One side of a combat robot's weapon disc must be closed by a part that also takes the drive belt and holds a bearing. Axial positions are measured outward from the steel ring's side face.

- Ring: 230 mm outside, with a recess 214 mm across and 6 mm deep, and ten M6 threads on a 188 mm circle.
- Belt: section A, centred at +9 mm, from an 86 mm motor pulley. The disc should turn about 2.6 times slower than the motor.
- Bearing: 25 × 52 × 23 mm, outer ring turning, from 0 to −23 mm. It carries 14.5 kN in a bite.
- A fixed shaft clamp stands at +21 mm.
- A 10 mm locking pin, 70 mm from the axis, must hold the disc at steps of 60° or less.

It runs at 2,000 rpm. Quantity: one a year.

Combining pulley, side plate and bearing seat in one piece keeps the belt true to the axis, because groove and seat are turned in one chucking. I use 6061-T6: the ring supplies the mass, so weight here is wasted.

The belt runs on its pitch line, about 2.75 mm inside each rim, so a 226 mm rim gives 220.5 / 80.5 = 2.74 to 1, 5% above the 2.6 asked and near enough. The rim reaches out to +18 mm, 3 mm clear of the clamp, and has a 38° groove. The register fits the ring's recess, and the rim stays 0.3 mm off the ring's face so that the part seats in one place only.

The bearing sits in a 62 mm boss that reaches inward, with a 4 mm lip behind it. Pressure on the seat is 14,500 / (52 × 23) = 12 MPa.

The outer side is hollowed to 199 mm, just enough for the M6 heads. This leaves a 6.3 mm web and 2 mm under the groove's floor. Six 11 mm holes in the web take the locking pin.

The part in build123d (millimetres):

```python
"""Disc pulley."""

from math import cos, dist, radians, sin, tan
from build123d import *

CLEAR = {4: 4.5, 5: 5.5, 6: 6.6, 8: 9, 12: 13}
HUB_BORE = 47
DISC_ANGLE = 13
DISC_PLATE_D = 214
DISC_PLATE_T = 6
DISC_BOLTS = 10
DISC_BOSS_D = 62
DISC_BEARING, DISC_PRESS, DISC_LIP = (25, 52, 23, 31.3), 0.035, 4  # BS2-2205 spherical roller, C0 44 kN against 14.5 kN in a bite; its turning ring is a P7 fit
PULLEY_D, PULLEY_W = 226, 18
PULLEY_RECESS = 199
PULLEY_PCD = 188
BELT_W = 13
GROOVE_DEPTH = 11.5
LARGE_GROOVE = 38
LOCK_HOLE = 11
LOCK_R = 70
LOCK_ANGLE = -45
LOCK_HOLES = 6


def polar(radius, angle, centre=(0, 0)):
    return centre[0] + radius * cos(radians(angle)), centre[1] + radius * sin(radians(angle))


def eased(corners):
    """The points of an outline in which a corner (a, b, c) has a chamfer c."""
    points = []
    for before, corner, after in zip(corners[-1:] + corners, corners, corners[1:] + corners[:1]):
        if len(corner) == 2:
            points.append(corner)
            continue
        for other in (before, after):
            share = corner[2] / dist(corner[:2], other[:2])
            points.append(tuple(a + (b - a) * share for a, b in zip(corner[:2], other[:2])))
    return points


def outline(corners, plane=Plane.XY):
    """A sketch through these points; a corner (a, b, r) is rounded with r."""
    with BuildSketch() as sketch:
        with BuildLine():
            Polyline([corner[:2] for corner in corners], close=True)
        make_face()
        for a, b, radius in (corner for corner in corners if len(corner) == 3):
            fillet(sketch.vertices().sort_by_distance((a, b, 0))[0], radius)
    face = sketch.face()
    return plane * (face if face.normal_at().Z > 0 else -face)


def half_section(corners):
    """The sketch of a turned piece, from (radius, z) corners."""
    return outline(eased(corners), Plane.XZ)


def v_groove(radius, angle):
    """The corners of the belt's groove in a pulley's rim, going toward +Z."""
    middle, floor = PULLEY_W / 2, BELT_W / 2 - GROOVE_DEPTH * tan(radians(angle / 2))
    return [(radius, middle - BELT_W / 2), (radius - GROOVE_DEPTH, middle - floor), (radius - GROOVE_DEPTH, middle + floor), (radius, middle + BELT_W / 2)]


RECESS_R, LIP_R, DISC_SEAT_R, DISC_SEAT_L = DISC_PLATE_D / 2, HUB_BORE / 2 - 1, (DISC_BEARING[1] - DISC_PRESS) / 2, DISC_BEARING[2]
PULLEY_HUB_Z = -DISC_SEAT_L - DISC_LIP
DISC_PULLEY = [
    (LIP_R, PULLEY_HUB_Z), (DISC_BOSS_D / 2, PULLEY_HUB_Z, 0.5), (DISC_BOSS_D / 2, -DISC_PLATE_T), (RECESS_R - 0.04, -DISC_PLATE_T, 0.8), (RECESS_R - 0.04, 0.3),
    (PULLEY_D / 2, 0.3), *v_groove(PULLEY_D / 2, LARGE_GROOVE), (PULLEY_D / 2, PULLEY_W, 0.3), (PULLEY_RECESS / 2, PULLEY_W, 0.3), (PULLEY_RECESS / 2, 0.3),
    (DISC_SEAT_R, 0.3, 0.5), (DISC_SEAT_R, -DISC_SEAT_L), (LIP_R, -DISC_SEAT_L)]
PULLEY_BOLTS = [polar(PULLEY_PCD / 2, (k + 0.5) * 360 / DISC_BOLTS) for k in range(DISC_BOLTS)]  # half a step round from +X
LOCK_SEATS = [polar(LOCK_R, DISC_ANGLE - LOCK_ANGLE + 360 / LOCK_HOLES * k) for k in range(LOCK_HOLES)]

with BuildPart() as part:
    revolve(half_section(DISC_PULLEY), Axis.Z)
    for places, diameter in ((PULLEY_BOLTS, CLEAR[6]), (LOCK_SEATS, LOCK_HOLE)):
        with Locations(*places):
            Hole(diameter / 2)

result = part.part
```
